Lift-off cabinet panels of about 10 kg hang by two hooks each, and every hook needs a seat on the frame: 480 a year. From the front face and top of the steel tube that carries the seat, the hook rests 14 mm up. It is at least 32 mm wide as far as 7 mm behind the face; then only a lip 16 mm wide goes on, which turns down 11 mm behind the face, slants back to 16 mm and reaches 7 mm below the resting height. The lip must drop in easily and hold the panel within about 1 mm. A panel set down hard puts 200 N on one seat, perhaps on one side of it.

The seat is a small bridge: a hat section of 1.5 mm DC01, 14 mm high, 60 wide and 20 deep, laser cut and folded. The lip needs free depth under the top, and the hat gives 12.5 mm.

A slot of 17 x 5 mm takes the lip. It leaves 0.5 mm on each side, and its front edge stands 1 mm before the lip. The slanted lip therefore pulls the panel home as it sinks. Inward, the back of the 2 mm thick lip rests 13.9 mm behind the tube's face and the slot's rear edge is at 15 mm, so a push moves the panel in by only 1.1 mm. A slot 7 mm deep, with its rear edge at 17 mm, would let it move by 3 mm. The lip enters with the panel held 1 to 4 mm out, and its slant draws the panel home; when the panel is lifted off, the slant leads it out again.

The legs are 30 mm apart inside, so the wide part of the hook rests close to them and the thin top bends little. All 200 N at one bend, 2.25 mm from the leg's middle, gives 450 / (10 x 1.5² / 6) = 120 MPa if half the depth carries it.

Each foot has a 3.9 mm hole for a tapping screw, clear of the bend. Tumbling takes off the burrs, and zinc stands the rubbing better than paint.

CAD program (build123d, mm):

```python
"""Panel keeper.

y is up from the top of the tube; z points out of the cabinet and is 0 on the panel's outer face, 20 in front of the tube's face.
"""

from build123d import *

CLEARANCE = {2.5: 2.9, 3: 3.4, 3.5: 3.9, 4: 4.5, 5: 5.5, 6: 6.6, 8: 9, 10: 11}
Y = Vector(0, 1, 0)
Z = Vector(0, 0, 1)
ADD = Mode.ADD
CUT = Mode.SUBTRACT


def both(half):
    return -half, half


def mid(span):
    return sum(span) / 2


def grid(xs, ys, zs):
    """Every point with one of these x, y and z; each is a number or several."""
    xs, ys, zs = ([v] if isinstance(v, (int, float)) else v for v in (xs, ys, zs))
    return [(x, y, z) for x in xs for y in ys for z in zs]


def facing(origin, z_dir, x_dir=None):
    return Location(Plane(origin=origin, x_dir=x_dir, z_dir=z_dir))


def block(x, y, z, mode=ADD):
    """A box between two x, two y and two z."""
    with Locations((mid(x), mid(y), mid(z))):
        Box(abs(x[1] - x[0]), abs(y[1] - y[0]), abs(z[1] - z[0]), mode=mode)


def rod(starts, way, d, length, mode=ADD):
    """A cylinder from one point, or from each of a list."""
    with Locations(*[facing(p, way) for p in (starts if isinstance(starts, list) else [starts])]):
        Cylinder(d / 2, length, align=(Align.CENTER, Align.CENTER, Align.MIN), mode=mode)


def bore(starts, way, d, depth):
    rod(starts, way, d, depth, CUT)


def across(axis, span):
    """The sketch plane square to an axis; its u and v are the other two axes in the order x, y, z."""
    return {"x": Plane.YZ.offset(span[0]), "y": Plane.XZ.offset(-span[1]), "z": Plane.XY.offset(span[0])}[axis]


def prism(axis, outline, span, mode=ADD):
    """An outline of (u, v) or (u, v, corner radius), drawn out along an axis."""
    with BuildSketch(across(axis, span)) as section:
        Polygon(*[corner[:2] for corner in outline], align=None)
        for u, v, radius in (corner for corner in outline if len(corner) == 3):
            fillet(section.vertices().sort_by_distance((u, v, 0))[0], radius)
    extrude(section.sketch, span[1] - span[0], dir=across(axis, span).z_dir, mode=mode)


def folded(axis, line, t, span):
    """Sheet to the left of a line with square corners, bent to an inside radius of one thickness."""
    points = [Vector(*p) for p in line]
    left = [Z.cross(b - a).normalized() for a, b in zip(points, points[1:])]
    near, far = [line[0]], [tuple(points[0] + left[0] * t)[:2]]
    for point, before, after in zip(points[1:], left, left[1:]):
        outside = before.cross(after).Z > 0
        near.append((point.X, point.Y, 2 * t if outside else t))
        far.append((*tuple(point + (before + after) * t)[:2], t if outside else 2 * t))
    prism(axis, [*near, line[-1], tuple(points[-1] + left[-1] * t)[:2], *far[::-1]], span)


INSET = 20  # the frame lies this far behind the panels' faces
KEEPER_H, KEEPER_T = 14, 1.5
KEEPER_HOLES = grid(both(24), KEEPER_T, -INSET - 12)  # for 3.5 mm tapping screws
HOOK_LIP_W = 16
HOOK_Z = -INSET - 11

with BuildPart() as part:
    under = KEEPER_H - KEEPER_T
    folded("z", [(-30, 0), (-15, 0), (-15, under), (15, under), (15, 0), (30, 0)], KEEPER_T, (-INSET - 22, -INSET - 2))
    block(both(HOOK_LIP_W / 2 + 0.5), (under, KEEPER_H), (HOOK_Z - 4, HOOK_Z + 1), CUT)
    bore(KEEPER_HOLES, -Y, CLEARANCE[3.5], KEEPER_T)

result = part.part
```
